Two angular-contact bearings, 30 × 55 × 13 mm, carry the steering pivot of a rover's wheel, back to back in one 55 mm H7 bore. Measured up from the bore's mouth they fill 0 to 13 mm and 23 to 36 mm, and this part keeps their outer rings apart. It stands still while the pivot and the inner rings turn. A nut on the pivot draws the inner rings together, and the wheel's 400 N passes from the lower outer ring through this part to the upper one. Two hundred a year are needed, in the closed space between the two sealed bearings.

The bearings fix the length at 10 mm. What remains is how thick the ring should be and what it is made of.

The outside is 54.8 mm, 0.2 mm under the bore, so it slides in by hand and leaves the centring to the bearings. The inside is 48 mm. That gives a 3.4 mm wall that bears on the outer rings only and leaves room for the turning parts.

Inside its chamfers the end face has about 450 mm², so the wheel's 400 N gives 0.9 MPa. Aluminium 6061 is strong enough, even with the nut's preload on top. It is turned from bar in two settings, one for each end, and left bare because the space is closed. Chamfers of 0.3 mm take off the burrs that would tilt a bearing.

CAD program (CadQuery, mm):

```python
"""Bearing spacer. Z = 0 is its lower end, 13 mm above the bore's mouth."""

import cadquery as cq

STEER_BEARING, SPACER_H = (30, 55, 13), 10

spacer = (
    cq.Workplane("XY")
    .circle((STEER_BEARING[1] - 0.2) / 2)
    .circle(48 / 2)
    .extrude(SPACER_H)
    .edges("%CIRCLE")
    .chamfer(0.3)
)

result = spacer
```
